A pin joins a pull link to the ear of a swinging arm; 1,500 pins are needed a year. The ear is 2 mm steel sheet with a Ø6 hole. Measured from the ear's inner face, the link's dry bush, Ø4 bore, lies from 2.8 to 6.8 mm, and a fixed plate follows at 12.3 mm. On the inner side a gear wheel turns 1.7 mm away and sweeps under the pin. The link pulls sideways with 57 N at work and 146 N at most, while the joint rocks through about 9° at each engagement. The pin must not turn or work loose under vibration, and the link has to slide off for service. At its other end the link is held endwise between a collar and a clip on a crank's pin, with 0.2 mm of play each way.

The pin is fixed in the ear and the link rocks on it, so it needs a press seat and a smooth journal. I turn it from 420 stainless bar, harden it, and grind both diameters.

The seat is Ø6.03 for the Ø6 hole. A Ø8 head, 1 mm thick, stops it at the inner face and stays 0.7 mm clear of the wheel. The seat runs 0.3 mm past the sheet, and that length is its chamfer, so the full diameter fills the hole.

The journal is Ø3.97, 0.03 free in the bush. It ends at 7.7 mm, 0.9 beyond the link, with a 0.3 mm chamfer to guide the link on. It needs no clip of its own, as the crank's pin keeps the link in place endwise. At the journal's root the worst pull bends it with 146 N × 2.5 mm / 6.1 mm³ = 60 MPa, far below what the hardened steel bears.

CAD program (CadQuery, mm):

```python
"""Arm pin."""

import cadquery as cq

RUN = 0.03  # running clearance, off the shaft
PRESS = 0.03  # interference of pressed pins
LEAD_IN = 0.3
SHEET_T = 2
EAR_HOLE = 6
ARM_PIN_HEAD = 8
ARM_PIN_HEAD_T = 1
ARM_PIN_L = 7.7
JOURNAL_D = 4

pin = (
    cq.Workplane("XY", origin=(0, 0, -ARM_PIN_HEAD_T))
    .circle(ARM_PIN_HEAD / 2)
    .extrude(ARM_PIN_HEAD_T)
    .faces(">Z")
    .workplane()
    .circle((EAR_HOLE + PRESS) / 2)
    .extrude(SHEET_T + LEAD_IN)
    .faces(">Z")
    .edges()
    .chamfer(LEAD_IN)
    .faces(">Z")
    .workplane()
    .circle((JOURNAL_D - RUN) / 2)
    .extrude(ARM_PIN_L - SHEET_T - LEAD_IN)
    .faces(">Z")
    .edges()
    .chamfer(LEAD_IN)
)

result = pin
```
